Design the metal centre of a crawler's wheel. A rubber tyre, 115 mm outside and 21 mm wide, is cured onto its rim.

It bolts to a hub. Taking the hub's seating face as zero and outward as positive: the face is 45 mm across, a 16.96 mm boss stands out 9.5 mm, and there are two M6 threads on a 36 mm circle. Behind the face the hub's 45 mm disc goes back 7.5 mm. The crawler's flank lies at -14.5 mm and mustn't be touched.

The worst drive torque is 3 N m, with the whole crawler's 85 N on one wheel. It works in sewage and grit, and wheels that have seized on their hubs must still come off with hand tools. Weight low down helps grip: aim for at least 0.25 kg each. 240 a year.

Brass gives about 0.3 kg in this size, where aluminium would give 0.1, and it doesn't rust under the rubber. The disc, with a ring pocket in its back, is turned from both sides, then drilled.

The rim is 80 mm across and 21 wide, the full width of the tyre. It starts 11.5 mm behind the seating face, so it wraps round the hub and still clears the flank by 3 mm.

The web is 6.5 mm thick where it bolts on. Two counterbores 4 mm deep sink low-head M6 screws flush with its face, and a dish 3 mm deep keeps them behind the outer rim, away from the pipe wall. At 3 N m each screw sees only 83 N, so two are enough.

Between the screws are two M5 jacking holes. Screws turned into them press on the hub's face and push off a seized wheel.

The part in build123d (millimetres):

```python
"""Wheel disc. z points outward from the rim's inner edge; the hub's seating face lies at z = 11.5."""

from build123d import *

CLEAR = {2: 2.2, 2.5: 2.7, 3: 3.4, 4: 4.5, 5: 5.5, 6: 6.6}  # clearance holes
LEAD, LEAD_SMALL = 0.5, 0.3  # lead-in chamfers
DISC_D = 80
WHEEL_W = 21
DISH_D = 52
DISH_DEPTH = 3
BOSS_D = 17
WHEEL_PCD, WHEEL_COUNTERBORE, WHEEL_SCREW_HEAD = 36, 10.5, 4
RIM_BORE, WEB_Z, WEB_D, FACE_T = 74, 11.5, 56, 3  # back of the disc
DOWN = (Align.CENTER, Align.CENTER, Align.MAX)


def outline(*corners):
    """A polygon through (x, y); a third number rounds that corner."""
    with BuildSketch() as sketch:
        with BuildLine():
            Polyline(*[corner[:2] for corner in corners], close=True)
        make_face()
        for x, y, radius in [corner for corner in corners if len(corner) > 2]:
            fillet(sketch.vertices().sort_by_distance((x, y, 0))[0], radius)
    return sketch.sketch


def half_section(*corners):
    """Half the section of a turned piece through (diameter, z); a third number chamfers that corner."""
    places, points = [Vector(corner[0] / 2, corner[1]) for corner in corners], []
    for k, (corner, place) in enumerate(zip(corners, places)):
        beside = (places[k - 1], places[(k + 1) % len(places)])
        points += [place + (other - place).normalized() * corner[2] for other in beside] if len(corner) > 2 else [place]
    return Plane.XZ * outline(*[(point.X, point.Y) for point in points])


def drilled(d, depth):
    Cylinder(d / 2, depth, align=DOWN, mode=Mode.SUBTRACT)


DISH_Z = WHEEL_W - DISH_DEPTH

with BuildPart() as disc:
    revolve(half_section((RIM_BORE, 0, LEAD), (DISC_D, 0), (DISC_D, WHEEL_W), (DISH_D, WHEEL_W, LEAD), (DISH_D, DISH_Z), (BOSS_D, DISH_Z, LEAD_SMALL),
                         (BOSS_D, WEB_Z, LEAD), (RIM_BORE, WEB_Z)), Axis.Z)
    with BuildSketch(Plane.XY.offset(WEB_Z)):
        Circle(RIM_BORE / 2)
        Circle(WEB_D / 2, mode=Mode.SUBTRACT)
    extrude(amount=WHEEL_W - FACE_T - WEB_Z, mode=Mode.SUBTRACT)
    with Locations(Plane.XY.offset(DISH_Z)):
        with PolarLocations(WHEEL_PCD / 2, 2):
            drilled(WHEEL_COUNTERBORE, WHEEL_SCREW_HEAD)
            drilled(CLEAR[6], DISH_Z - WEB_Z)
        with PolarLocations(WHEEL_PCD / 2, 2, 90):
            drilled(5, DISH_Z - WEB_Z)  # M5, to jack the wheel off its hub

result = disc.part
```
